Each joint of a heavy lift chain has a bronze bush with graphite plugs, pressed into the inner link. The bush needs something better to turn on than the bare pin, and that is this part.

All sizes share the pin's axis. The pin is 39.94 mm across. The bush's bore is 59.93 mm once pressed in; it is 24 mm long and rated at 100 MPa. The two outer plates stand 25 mm apart and are clamped together by the pin's nut; the part must carry that clamping and not turn.

The joint carries up to 125 kN and swings through 45 degrees as the chain enters and leaves a turn. It hangs outdoors in rain and gets no grease. The chains take 2,880 of these a year.

Rust would be the end of a dry joint: it roughens the running face and tears the bronze. So I use 420 stainless, which can be hardened, then ground and passivated.

The outside is 59.85 mm, which leaves 0.08 mm of play in the bush. The end chamfers leave 23 mm of contact, so at 125 kN the bush sees 125,000 / (59.85 × 23) = 91 MPa. The bore is 40.06 mm, a sliding fit on the pin.

The length of 25 mm is 1 mm more than the bush. The nut therefore clamps the plates on the sleeve, and the inner link stays free between them. The wall of nearly 10 mm takes that clamping.

Both ends are chamfered by 1 mm, inside and out, so that the sleeve enters the bush without scraping it. It is a simple piece for a bar lathe, with grinding after hardening.

The part in build123d (millimetres):

```python
"""Link sleeve. The pin's nut clamps it between the outer plates; the inner link's bush turns on it."""

from build123d import *

LINK_GAP = 25
PIN_D, PIN_PLAY = 40, 0.06
BUSH_BORE = 60
BUSH_PLAY = 0.15


def sleeve(bore, steps):
    """Half outline of a bored piece with outer steps (diameter, to z), chamfered 1 at both ends."""
    r, length, starts = bore / 2, steps[-1][1], [0] + [z for _, z in steps]
    outer = [(d / 2, z) for (d, end), start in zip(steps, starts) for z in (start, end)]
    (first, _), (last, _) = outer[0], outer[-1]
    return [(r + 1, 0), (first - 1, 0), (first, 1), *outer[1:-1], (last, length - 1), (last - 1, length), (r + 1, length), (r, length - 1), (r, 1)]


LINK_SLEEVE = sleeve(PIN_D + PIN_PLAY, [(BUSH_BORE - BUSH_PLAY, LINK_GAP)])


def outline(points, plane=Plane.XY):
    area = sum(a[0] * b[1] - a[1] * b[0] for a, b in zip(points, points[1:] + points[:1]))
    with BuildSketch(plane) as s:
        Polygon(*(points if area > 0 else points[::-1]), align=None)
    return s.sketch


def turn(half_outline):
    revolve(outline(half_outline, Plane.XZ), Axis.Z)


with BuildPart() as p:
    turn(LINK_SLEEVE)

result = p.part
```
